Design the front case half of a hand-held toy remote, at most 150 mm wide. Origin: bottom centre of the seam; x right, y up, z toward the user.

- Stick pivots (±40.3, 63.6, 6); domes of 12 mm radius tilt 25°.
- Keys: 6 mm round, four at 25 mm radius from each stick, at −11.5, 12.5, 36.5 and 60.5° from the line inward; 13.4 mm at (0, 73); 2.8 x 6.5 mm at (±5.3, 60.2). Tops at z 16.5 to 16.8.
- Key frames, top z 13.4, with 1.65 mm holes at (0, 46), (0, 85), and 17.6 mm from each stick, at −29.5 and 18.5° from the line inward on the left, at 30.5 and 78.5° on the right (one frame, turned, serves both).
- Lamp at (0, 56).
- Board top z −1; 2 mm screws at (0, 91), (±34, 91), (±26, 46.5); 2 mm locating holes at (±46, 46.5).
- Back: 2 mm screws at (±58, 81), (±49, 25).
- Shoulder keys 17 x 6.5 mm at (±47.5, 99.6), tilted 14°.
- Key force 2 N. 60,000 yearly.

Everything the user touches passes through this piece, so one moulding should place it all. I use ABS with a 1.6 mm wall, parted at the seam; core pins form the openings, and the frames can be cemented on.

The outline is 136 x 104 mm and the face lies at z = 15.5 mm, so keys stand 1 to 1.3 mm proud. Key holes are 0.4 mm larger than the keys. Each stick has a well with a collar raised 1.8 mm, hollowed to a 12.7 mm radius so that the dome runs 0.7 mm clear.

The sticks are on the board, so two dowels of 1.92 mm set the board and centre the domes. Five bosses carry it. Four more, under the back's screws, end in 1.5 mm spigots that line the halves up. Pins of 1.6 mm take the key frames. Half of each shoulder opening is in this piece. A 0.35 mm groove and grip pattern mark the centre strip.

CAD program (CadQuery, mm):

```python
"""Remote front."""

import math
import cadquery as cq

DRAFT = 1.0
PILOT = {1.4: 1.15, 1.7: 1.4, 2: 1.7}  # mouths of the cored holes for thread-forming screws
REMOTE_W, REMOTE_H, REMOTE_CORNERS, REMOTE_WALL = 136, 104, (22, 34), 1.6
FACE = 15.5
STICK_X = 40.3
STICK_Y = 63.6
PIVOT = 6
WELL_R, WELL_CREASE, WELL_CREST, WELL_MOUTH, WELL_Z = 22.5, 19, 1.8, 21, 13.6
DOME_R = 12
DOME_GAP = 0.7
KEY_ARC = 25
KEY_ANGLES = (-36, -12, 12, 36)
KEY_DIA = 6
TREE_Z = 12.2
TREE_T = 1.2
SPINE_R = 17.6
SPINE_PINS = (-54, -6)
KEY_ARC_TURN, POWER_Y, POWER_D, TRIM_X, TRIM_Y, TRIM, TREE_PINS = 24.5, 73, 13.4, 5.3, 60.2, (2.8, 6.5), [(0, 85), (0, 46)]
STRIP_W, STRIP_Y, PILOT_LAMP_Y = 19, (19.5, 82.5), 56
SHOULDER_AT, SHOULDER_TILT, SHOULDER = (47.5, 99.6), 14, (17, 6.5)
GRIP_Y = 38
GRIP_PITCH = 5.4
PIN_D = 1.6
PCB_Z = -2.6
PCB_T = 1.6
PCB_SCREWS = [(-34, 91), (0, 91), (34, 91), (-26, 46.5), (26, 46.5)]
CASE_SCREWS = [(-58, 81), (58, 81), (-49, 25), (49, 25)]
PCB_DOWELS = [(-46, 46.5), (46, 46.5)]
PCB_DOWEL_D = 2


def tan(angle):
    return math.tan(math.radians(angle))


def polar(r, angle):
    return r * math.cos(math.radians(angle)), r * math.sin(math.radians(angle))


def at(points, body):
    """Copies of a body at the points."""
    shape = body.val()
    return cq.Workplane("XY").pushPoints(points).eachpoint(lambda loc: shape.moved(loc))


def post(d, z0, z1, draft=DRAFT):
    """A round post or hole, d across at z0, that narrows toward z1."""
    start, way = cq.Vector(0, 0, z0), cq.Vector(0, 0, 1 if z1 > z0 else -1)
    high = abs(z1 - z0)
    if draft:
        return cq.Workplane(obj=cq.Solid.makeCone(d / 2, d / 2 - high * tan(draft), high, start, way))
    return cq.Workplane(obj=cq.Solid.makeCylinder(d / 2, high, start, way))


def pilot(screw, mouth, floor):
    """The cored hole that a screw of that size forms its thread in."""
    return post(PILOT[screw], mouth, floor, 0.55)


def prism(w, h, z0, z1, r):
    """A block w by h from z0 to z1, with corners of radius r."""
    return cq.Workplane("XY", origin=(0, 0, z0)).rect(w, h).extrude(z1 - z0).edges("|Z").fillet(r)


def turned(profile):
    """A solid of revolution about z from (radius, z) corners."""
    return cq.Workplane("XZ").polyline(profile).close().revolve(360, (0, 0, 0), (0, 1, 0))


def remote_ring(z, inset=0.0, lift=0.0):
    """The remote's outline, inset all round and moved up by lift."""
    w, h = REMOTE_W / 2, REMOTE_H
    wire = (
        cq.Workplane("XY")
        .moveTo(7.5 - w, 0)
        .lineTo(w - 7.5, 0)
        .threePointArc((w, 58), (w - 3.5, h - 8))
        .threePointArc((0, h), (3.5 - w, h - 8))
        .threePointArc((-w, 58), (7.5 - w, 0))
        .close()
        .val()
    )
    outline = cq.Face.makeFromWires(wire)
    outline = outline.fillet2D(REMOTE_CORNERS[0], [v for v in outline.Vertices() if v.Y > h / 2])
    outline = outline.fillet2D(REMOTE_CORNERS[1], [v for v in outline.Vertices() if v.Y < 0.001])

    def inward(edge, t):
        point = edge.positionAt(t)
        square = edge.tangentAt(t).cross(cq.Vector(0, 0, 1))
        side = math.copysign(1, square.dot(cq.Vector(0, h / 2, 0) - point))
        return point + square * (side * inset) + cq.Vector(0, lift, z)

    return cq.Wire.assembleEdges([
        cq.Edge.makeLine(inward(e, 0), inward(e, 1)) if e.geomType() == "LINE"
        else cq.Edge.makeThreePointArc(inward(e, 0), inward(e, 0.5), inward(e, 1))
        for e in outline.outerWire()
    ])


def remote_skin(inset=0.0):
    """The remote's front as one solid, or the room that lies inset within it."""
    start, depth, edge, lift = 1, FACE - 1, 9, 0.7
    base, rings = start * tan(0.6), []
    c0, s0 = polar(1, 4)
    c1, s1 = polar(1, 84)
    for angle in range(4, 85, 10):
        c, s = polar(1, angle)
        k = (c0 - c) / (c0 - c1)
        rings.append(remote_ring(start + (depth - inset) * (s - s0) / (s1 - s0), base + inset + (edge - inset) * k, lift * (edge - inset) * k))
    foot = remote_ring(-1, inset - tan(0.6)) if inset else remote_ring(0)
    band = cq.Solid.makeLoft([foot, rings[0]], True)
    return cq.Workplane(obj=band).union(cq.Workplane(obj=cq.Solid.makeLoft(rings)))


STICKS = [(-STICK_X, STICK_Y), (STICK_X, STICK_Y)]
KEY_ARCS = [(-STICK_X, KEY_ARC_TURN), (STICK_X, 180 - KEY_ARC_TURN)]


def on_key_arcs(r, angles):
    """Points around both sticks, at angles from the middles of their key arcs."""
    spots = [(x, polar(r, turn + angle)) for x, turn in KEY_ARCS for angle in angles]
    return [(x + dx, STICK_Y + dy) for x, (dx, dy) in spots]


ARC_KEYS = on_key_arcs(KEY_ARC, KEY_ANGLES)
TRIM_KEYS = [(-TRIM_X, TRIM_Y), (TRIM_X, TRIM_Y)]
KEY_PINS = on_key_arcs(SPINE_R, SPINE_PINS) + TREE_PINS
PCB_TOP = PCB_Z + PCB_T


def shoulder_holes():
    hole = prism(SHOULDER[0] + 0.4, SHOULDER[1] + 0.4, -4.5, 2, SHOULDER[1] / 2).rotate((0, 0, 0), (1, 0, 0), -90)
    return [hole.rotate((0, 0, 0), (0, 0, 1), -side * SHOULDER_TILT).translate((side * SHOULDER_AT[0], SHOULDER_AT[1], 0))
            for side in (-1, 1)]


def face_holes():
    """Openings for sticks, keys and the pilot lamp."""
    low, high = TREE_Z - 0.5, FACE + 3
    return [
        at(STICKS, prism(WELL_MOUTH, WELL_MOUTH, low, high, 7)),
        at(ARC_KEYS, post(KEY_DIA + 0.4, low, high, 0)),
        at([(0, POWER_Y)], post(POWER_D + 0.4, low, high, 0)),
        at([(0, PILOT_LAMP_Y)], post(1.8, low, high, 0)),
        at(TRIM_KEYS, prism(TRIM[0] + 0.4, TRIM[1] + 0.4, low, high, 1.5)),
    ]


crest, roof = FACE + WELL_CREST, FACE - REMOTE_WALL
hollow = (
    remote_skin(REMOTE_WALL)
    .union(at(STICKS, turned([(0, roof - 1), (WELL_R - 2, roof - 1), (WELL_R - 4.2, crest - 1.9), (0, crest - 1.9)])))
    .cut(at(STICKS, turned([(0, WELL_Z - 1.4), (13.5, WELL_Z - 1.4), (16.9, crest - 1.6), (0, crest - 1.6)])))
    .cut(at(KEY_PINS, post(2.8, FACE + 1, TREE_Z + TREE_T)))
    .cut(at(KEY_PINS, post(PIN_D, TREE_Z + TREE_T, TREE_Z - 0.8, 0)))
    .cut(at(PCB_SCREWS + CASE_SCREWS, post(4.6, FACE, 0, 0.6)))
    .cut(at(PCB_DOWELS, post(3.1, FACE + 1, 0, 0.6)))
)

collar = (
    cq.Workplane("XZ")
    .moveTo(WELL_R + 1.5, FACE - 2.5)
    .spline(
        [(WELL_R - 1.2, FACE + 0.2), (WELL_R - 3.6, crest - 0.25), (WELL_R - 6, crest)],
        tangents=[(-1, 1.6), (-1, 0)],
        includeCurrent=True,
    )
    .lineTo(0, crest)
    .lineTo(0, FACE - 5)
    .lineTo(WELL_R + 2.3, FACE - 5)
    .close()
    .revolve(360, (0, 0, 0), (0, 1, 0))
)
part = (
    remote_skin()
    .union(at(STICKS, collar))
    .union(at(STICKS, turned([(0, WELL_Z - 1.4), (13, WELL_Z - 1.4), (13, FACE), (0, FACE)])))
    .cut(at(STICKS, turned([(0, WELL_Z), (12.6, WELL_Z), (15.2, crest - 0.3), (16, crest + 0.05), (0, crest + 0.05)])))
    .cut(at(STICKS, turned([(WELL_CREASE, crest), (WELL_CREASE + 0.5, crest - 1), (WELL_CREASE + 2, crest - 1.1), (WELL_CREASE + 2, crest)])))
    .cut(hollow)
)
for hole in face_holes() + shoulder_holes():
    part = part.cut(hole)

# running room for the domes
part = part.cut(at([(x, y, PIVOT) for x, y in STICKS], cq.Workplane("XY").sphere(DOME_R + DOME_GAP)))

# the centre strip's groove and grip pattern
strip_h = STRIP_Y[1] - STRIP_Y[0]
groove = prism(STRIP_W + 1, strip_h + 1, FACE - 0.35, FACE, 8.5).cut(prism(STRIP_W - 1, strip_h - 1, FACE - 0.35, FACE, 7.5))
part = part.cut(groove.translate((0, sum(STRIP_Y) / 2, 0)))
for columns, rows in ((3, 4), (2, 5)):
    part = part.cut(
        cq.Workplane("XY", origin=(0, GRIP_Y, FACE))
        .rarray(GRIP_PITCH, GRIP_PITCH, columns, rows)
        .polygon(4, 1.9 * math.sqrt(2))
        .extrude(-0.35)
    )

part = (
    part
    .union(at(CASE_SCREWS, post(4.2, 0, -1.5)))  # spigots that find the back
    .union(at(PCB_SCREWS, post(4.2, 0, PCB_TOP)))
    # dowels that set the sticks in their wells
    .union(at(PCB_DOWELS, post(2.75, 0, PCB_TOP)))
    .union(at(PCB_DOWELS, post(PCB_DOWEL_D - 0.08, PCB_TOP, PCB_Z, 0)))
    .union(at(PCB_DOWELS, post(PCB_DOWEL_D - 0.08, PCB_Z, PCB_Z - 0.6, 30)))
    .cut(at(CASE_SCREWS + PCB_SCREWS, pilot(2, -1.5, 12)))
)

result = part
```
